- The nut clamps the front bearings on a router spindle's shaft and, as it spins, keeps dust out of them.
- Datum: front face of the first bearing's inner ring, which is 32.2 mm across. Distances run forward, toward the tool.
- Shaft: M25 x 1.5 thread from 2.5 to 11 mm, with a 22.5 mm relief between it and the bearing.
- Fixed nose cover round the nut: bore 32.6 mm from 0.6 to 4.7 mm, then 44.6 mm out to its front face at 11 mm. The nut must not touch it or stand proud of it.
- Load: 300 N of plunge thrust plus 72 N from the rear springs, 372 N in all, pressing the nut on the bearing.
- Speed 24,000 rpm, in fine dust and chips.
- The workshop must be able to undo it from the front to change bearings.
- 2,000 are needed each year.

One turned piece of 42CrMo4 does both jobs. A 32 mm hub presses on the bearing's inner ring only. A flange, 44 mm across and 6 mm thick, fills the cover's wider bore. Both run with 0.3 mm of gap, so dust must pass the rim and then travel inwards past a spinning face that throws it back.

The clamping face is ground square to the thread, because a tilted face would bend the shaft as the nut is tightened. The nut is 11 mm long and ends flush with the cover.

Four blind holes, 4 mm across and 5 mm deep, take a pin spanner from the front. They lie midway between thread and rim, with 2.75 mm of metal on either side, and 1 mm of flange closes them behind.

The rim runs at 0.022 x 2,513 = 55 m/s, which gives about 7,850 x 55² = 24 MPa of hoop stress. Locking compound holds the thread, and the nut is blackened.

The part in OpenSCAD (millimetres):

```openscad
// Locknut. z = 0 is its front face, toward the tool; z runs back to the
// clamping face at z = LOCK_L, which meets the bearing at the brief's datum.

$fn = 96;

NOSE_L = 16;
FRONT_AT = -5;
LOCK_HUB_D = 32;
LOCK_FLANGE_D = 44;
LOCK_FLANGE_L = 6;
LOCK_L = NOSE_L + FRONT_AT;
LOCK_PIN_R = 17.25;
LOCK_PIN_D = 4;
LOCK_PIN_DEPTH = 5;
ER_THREAD = 25;
CHAMFER = 0.3;
eps = 0.01;

// Outside and inside of the turned piece as [radius, z]
module locknut_section() {
    polygon([
        [ER_THREAD / 2, 0],
        [LOCK_FLANGE_D / 2 - CHAMFER, 0],
        [LOCK_FLANGE_D / 2, CHAMFER],
        [LOCK_FLANGE_D / 2, LOCK_FLANGE_L - CHAMFER],
        [LOCK_FLANGE_D / 2 - CHAMFER, LOCK_FLANGE_L],
        [LOCK_HUB_D / 2, LOCK_FLANGE_L],
        [LOCK_HUB_D / 2, LOCK_L - CHAMFER],
        [LOCK_HUB_D / 2 - CHAMFER, LOCK_L],
        [ER_THREAD / 2, LOCK_L]
    ]);
}

module lock_pins() {
    for (a = [0 : 90 : 270])
        rotate([0, 0, a])
            translate([LOCK_PIN_R, 0, -eps])
                cylinder(d = LOCK_PIN_D, h = LOCK_PIN_DEPTH + eps);
}

difference() {
    rotate_extrude() locknut_section();
    lock_pins();
}
```
